Under a small delivery drone, a belly tray carries the battery and the parcel latch. Heights are from the ground, x aft and y sideways from the craft's centre. It hangs from four arm roots at height 33, by M3 screws 53 mm out on the diagonals and 10.5 to each side.

The pack, 96 x 46.5 x 40 mm and 415 g, slides in from the tail to lie at height 21, centred at x = 10; straps 12 mm wide hold it. A hard landing makes it press with 65 N. A servo's ears rest at height 29.4, with screws at (-16.3, 32) and (11.5, 32). It slides a 3 x 2 mm bolt 9 mm along y, through a sling ring of 12 mm outside and 2 mm wire at the centre, which bears 5 N. The latch's lower half screws on with M2 at (±9.5, -5.7) and (±9.5, 7). In front hangs a camera gimbal, whose roll motor sits in a 25 mm barrel at height 40. This barrel ends at x = -44.5, turns 47° either way about an upright axis at x = -60, and sways 2 mm. Rain must drain. Yearly need: 1,000.

A shallow box with this many seats is a moulding. PA6-GF30 suits the screws and the landing load, and everything is drawn up or down, so the mould needs no slide.

Walls and floor are 2 mm. The floor's underside is at 14.5, and four corners reach out to the arm roots, with hollow sides between them. Eight scallops let the screw heads up to seats 2.5 mm thick.

All hard features under the pack stop at 18.5, which leaves the pack 2.5 mm to sink on soft pads. The tail door is 49 mm wide at its sill. The edges of this door and of the front openings lean at least 3°, because the mould's halves shut against each other there. Two stops at the front hold the pack against the tail strap's pull.

The ring enters a round seat from below, under a closed bridge 1.3 mm thick, so it can't touch the battery. The bolt's tunnel also opens downward. The front notch has a radius of 16.5 mm, 4 more than the barrel, because the barrel turns: its rear edge runs √(15.5² + 12.5²) = 19.9 mm from the point where its own axis crosses the upright one. With a radius of 14.5 mm the notch's upper corners would lie only 21.05 mm from there. The 1.1 mm between them is 0.9 less than the sway, so the barrel could strike the tray. With 16.5 mm the corners lie 22.2 mm away, which leaves 2.3 mm. Slots and holes in the floor let water out.

The part in build123d (millimetres):

```python
"""Tray."""

import math
from build123d import *

DRAFT = 1  # degrees, on all mouldings
SLOPE = math.tan(math.radians(DRAFT))
SHUT_OFF = 3  # degrees, on the edges of openings where the core shuts on the cavity
M3_CLEAR = 3.3
TAP_PILOT = 1.75
LONG_TAP_L = 9.5
INSIDE_R = 0.6  # where a moulding's wall meets its floor
ARM_ANGLES = (45, 135, 225, 315)  # rear right, front right, front left, rear left
ARM_NECK = 85
ROOT_SCREW_OUT = 53
ROOT_SCREW_Y = 10.5
COLUMN_SCREWS = [(ROOT_SCREW_OUT, s * ROOT_SCREW_Y) for s in (-1, 1)]
PAD_ROOM = 29
TRAY_LOW, TRAY_BAND, TRAY_TOP, TRAY_WALL = 14.5, 31, 33, 2  # the wall leans out up to the band, and stands upright along its rim
TRAY_FOOT = (53, 9, 40.5)  # corner's distance, corner's half width, side's distance
TRAY_RIM = (57.7, 14, 45)
TRAY_FLOOR = TRAY_LOW + TRAY_WALL
TRAY_SEAT, SCALLOP_R = 30.5, 3.4
DOOR_HALF, DOOR_SILL = 24.5, 18.5  # battery door in the tail
NOTCH_R = 16.5  # the roll motor turns in it, and sways on the gimbal's dampers
SWING_HALF, SWING_Z = 15, 28.5  # between the front screw seats the wall is lower, clear of the turning gimbal
VENTS = [(-32, 0, 22), (-18, 0, 20)]  # x, y, length across
VENT_W = 4
SIDE_VENT, SIDE_VENT_L, DRAINS = (-8, -25), 28, [(-31.5, -21), (-31.5, 21)]
BATTERY_X = 10
BATTERY_L = 96
BATTERY_W = 46.5
BATTERY_FRONT = BATTERY_X - BATTERY_L / 2
STRAP_X = 19.5
STRAP_W = 12
STRAP_SLOT = 3
FRONT_STOP_Y, FRONT_STOP_T, FRONT_STOP_TOP = 17, 2, 27
TAIL_STRAP_Y, EYE_SLOT = 16, 2.2
TRAY_BAR = (45.5, 48.5)
TRAY_BAR_Z = (15, 17.3)
SERVO_X, SERVO_Y, SERVO_Z = -7.7, 32, 31.9
SERVO_EARS = (-8.6, 19.2)
SERVO_EAR_T = 2.5
CRANK_R, CRANK_SHUT, CRANK_OPEN = 9, -45, 17  # the angles count from +x
YOKE_Y = SERVO_Y + CRANK_R * math.sin(math.radians(CRANK_SHUT))
BOLT_TRAVEL = SERVO_Y + CRANK_R * math.sin(math.radians(CRANK_OPEN)) - YOKE_Y
BOLT_T = 2
BOLT_W = 3
BOLT_R = 1
BOLT_PLAY = 0.25
NOSE_END = 3.5
YOKE_L = 9.6
YOKE_W = 6.3
LID_X = (-13.3, 6.5)
LATCH_SCREWS = [(x, y) for x in (-9.5, 9.5) for y in (-5.7, 7)]
LATCH_INSERT_D = 3
LATCH_BOSS = 6
GUIDE_W, GUIDE_WALL = BOLT_W + 2 * BOLT_PLAY, 1.8
TUNNEL_Y, TUNNEL_TOP = (NOSE_END - 0.5, 20.5), 18.5  # the bolt's guide in the tray's floor
SLING_D, SLING_WIRE, SLING_PLAY = 12, 2, 0.5
SLING_W, BRIDGE_L, BRIDGE_T = SLING_WIRE + SLING_PLAY, 10, 1.3
ROLL_Z = 40


def peg(spots, d, z0, z1, plane=Plane.XY):
    """Drafted bosses or cored holes: d across at z0, widening toward z1."""
    way = plane.z_dir * (1 if z1 > z0 else -1)
    return [Solid.make_cone(d / 2, d / 2 + abs(z1 - z0) * SLOPE, abs(z1 - z0), Plane(plane.from_local_coords((x, y, z0)), x_dir=plane.x_dir, z_dir=way)) for x, y in spots]


def rod(spots, d, z0, z1, plane=Plane.XY):
    """Straight pins or holes from z0 up to z1."""
    return [Solid.make_cylinder(d / 2, z1 - z0, Plane(plane.from_local_coords((x, y, z0)), x_dir=plane.x_dir, z_dir=plane.z_dir)) for x, y in spots]


def turned(x, y, angle):
    c, s = math.cos(math.radians(angle)), math.sin(math.radians(angle))
    return x * c - y * s, x * s + y * c


def on_arms(spots):
    return [turned(x, y, a) for a in ARM_ANGLES for x, y in spots]


def slab(x, y, z, radius):
    """A rounded rectangle between the given limits, at height z."""
    with BuildSketch(Plane.XY.offset(z)) as plan:
        with Locations((sum(x) / 2, sum(y) / 2)):
            RectangleRounded(x[1] - x[0], y[1] - y[0], radius)
    return plan.sketch


def centred(middle, size):
    return middle - size / 2, middle + size / 2


ALONG_X = Plane.YZ  # its x, y and z are the craft's y, z and x


def tray_plan(z, inset):
    """Four short corners joined by four hollow sides."""
    part, inset = min((z - TRAY_LOW) / (TRAY_BAND - TRAY_LOW), 1), inset - max(z - TRAY_BAND, 0) * SLOPE
    corner, half, side = (a + (b - a) * part for a, b in zip(TRAY_FOOT, TRAY_RIM))
    corner, half, side = corner - inset, half - inset * 0.6, side - inset
    with BuildSketch(Plane.XY.offset(z)) as plan:
        with BuildLine():
            for a in ARM_ANGLES:
                Line(turned(corner, -half, a), turned(corner, half, a))
                ThreePointArc(turned(corner, half, a), turned(side, 0, a + 45), turned(corner, -half, a + 90))
        make_face()
    return plan.sketch


def tray_body(inset, top=TRAY_TOP):
    with BuildPart() as body:
        loft([tray_plan(z, inset) for z in (TRAY_LOW + inset, TRAY_BAND, top)], ruled=True)
    return body.part


def scallops(grow, top):
    """The eight recesses in which the screws rise into the arms' columns."""
    with BuildPart() as recesses:
        for a in ARM_ANGLES:
            for s in (-1, 1):
                near = ROOT_SCREW_Y - SCALLOP_R - grow
                plan = slab((ROOT_SCREW_OUT - SCALLOP_R - grow, ARM_NECK), sorted((s * near, s * PAD_ROOM)), top, SCALLOP_R + grow)
                extrude(Rot(0, 0, a) * plan, TRAY_LOW - 1 - top, taper=-DRAFT)
    return recesses.part


def tray_doors():
    """The battery's door in the tail, and the gimbal's room in the front wall."""
    with BuildPart() as doors:
        extrude(slab((TRAY_FOOT[2] - 5, ARM_NECK), (-DOOR_HALF, DOOR_HALF), DOOR_SILL, 1), TRAY_TOP - DOOR_SILL + 1, taper=-SHUT_OFF)
        extrude(tail_lug() - tray_plan(TRAY_BAR_Z[1], 0.2), DOOR_SILL - TRAY_BAR_Z[1], dir=(0, 0, 1), taper=-SHUT_OFF)  # the sill doesn't overhang the strap's anchor
        add(rod([(0, ROLL_Z)], 2 * NOTCH_R, -ARM_NECK, 5 - TRAY_FOOT[2], ALONG_X))
        extrude(Rot(0, 0, ARM_ANGLES[1]) * slab((SWING_HALF, ARM_NECK), (SWING_HALF, ARM_NECK), SWING_Z, 1), TRAY_TOP - SWING_Z + 1, taper=-SHUT_OFF)
    return doors.part


def tail_lug():
    """The plan of the tail strap's lower anchor."""
    return slab((TRAY_FOOT[2] - 0.5, TRAY_BAR[1]), centred(TAIL_STRAP_Y, STRAP_W + 4.6), TRAY_BAR_Z[1], 1)


def latch_rooms():
    """The ring's round seat under the bridge, and the bolt's tunnel. Both open downward.."""
    d = SLING_D + SLING_PLAY
    with BuildPart() as rooms:
        add(rod([(0, TUNNEL_TOP - BRIDGE_T - d / 2)], d, -SLING_W / 2, SLING_W / 2, Plane.XZ))
        split(bisect_by=Plane.XY.offset(TRAY_LOW))
        extrude(slab(centred(0, GUIDE_W), (TUNNEL_Y[0], YOKE_Y), TRAY_LOW, 0.5), BOLT_T + 1.5 * BOLT_PLAY)
    return rooms.part


ears = [(SERVO_X + x, SERVO_Y) for x in SERVO_EARS]
with BuildPart() as room:
    add(tray_body(TRAY_WALL, TRAY_TOP + 1))
    fillet(room.edges().group_by(Axis.Z)[0], INSIDE_R)
    add(scallops(TRAY_WALL, TRAY_TOP + 2), mode=Mode.SUBTRACT)
with BuildPart() as tray:
    add(tray_body(0))
    chamfer(tray.edges().group_by(Axis.Z)[0], 0.8)
    add(room.part, mode=Mode.SUBTRACT)
    add(scallops(0, TRAY_SEAT), mode=Mode.SUBTRACT)
    add(tray_doors(), mode=Mode.SUBTRACT)
    add(rod(on_arms(COLUMN_SCREWS), M3_CLEAR, TRAY_SEAT, TRAY_TOP), mode=Mode.SUBTRACT)
    add(peg(ears, 4.6, SERVO_Z - SERVO_EAR_T, TRAY_FLOOR))
    add(rod(ears, TAP_PILOT, SERVO_Z - LONG_TAP_L - 1, SERVO_Z), mode=Mode.SUBTRACT)
    add(peg(LATCH_SCREWS, LATCH_BOSS, TUNNEL_TOP, TRAY_FLOOR))
    with BuildPart() as stops:  # the tail strap draws the battery against them
        for s in (-1, 1):
            extrude(slab((-TRAY_RIM[0], BATTERY_FRONT - 0.2), centred(s * FRONT_STOP_Y, FRONT_STOP_T), FRONT_STOP_TOP, 0.5), TRAY_LOW - FRONT_STOP_TOP, taper=-DRAFT / 2)
        add(tray_body(TRAY_WALL / 2), mode=Mode.INTERSECT)
    extrude(tail_lug(), TRAY_BAR_Z[0] - TRAY_BAR_Z[1])
    extrude(slab((TRAY_BAR[0] - EYE_SLOT, TRAY_BAR[0]), centred(TAIL_STRAP_Y, STRAP_W + 1), TRAY_BAR_Z[1], 0.5), TRAY_BAR_Z[0] - TRAY_BAR_Z[1], mode=Mode.SUBTRACT)
    extrude(slab(centred(0, GUIDE_W + 2 * GUIDE_WALL), (0, TUNNEL_Y[1]), TRAY_FLOOR, 1), TUNNEL_TOP - TRAY_FLOOR)
    extrude(slab(centred(0, BRIDGE_L), centred(0, SLING_W + 2 * GUIDE_WALL), TRAY_FLOOR, 1), TUNNEL_TOP - TRAY_FLOOR)  # the bridge keeps the ring from the battery
    add(rod(LATCH_SCREWS, LATCH_INSERT_D, TRAY_LOW, TUNNEL_TOP), mode=Mode.SUBTRACT)
    add(latch_rooms(), mode=Mode.SUBTRACT)
    with BuildSketch(Plane.XY.offset(TRAY_LOW)):  # slots in the belly
        for x, y, length in VENTS:
            with Locations((x, y)):
                SlotOverall(length, VENT_W, rotation=90)
        with Locations(SIDE_VENT):
            SlotOverall(SIDE_VENT_L, VENT_W)
        with Locations(*DRAINS):
            Circle(VENT_W / 2 - 0.5)
        with Locations(*[(STRAP_X, s * ((BATTERY_W + STRAP_SLOT) / 2 - 0.1)) for s in (-1, 1)]):
            RectangleRounded(STRAP_W + 1.5, STRAP_SLOT, 0.6)
        add(slab((LID_X[0] + 1.3, YOKE_L / 2 + BOLT_PLAY), centred(YOKE_Y + BOLT_TRAVEL / 2, YOKE_W + BOLT_TRAVEL + 2 * BOLT_PLAY), 0, 0.5))  # the yoke's room, whose ends stop the bolt
        with Locations((0, YOKE_Y - YOKE_W / 2)):
            RectangleRounded(BOLT_W + 2 * BOLT_R + BOLT_PLAY, 2 * BOLT_R + 2 * BOLT_PLAY, 0.5)
    extrude(amount=TRAY_WALL, mode=Mode.SUBTRACT)

result = tray.part
```
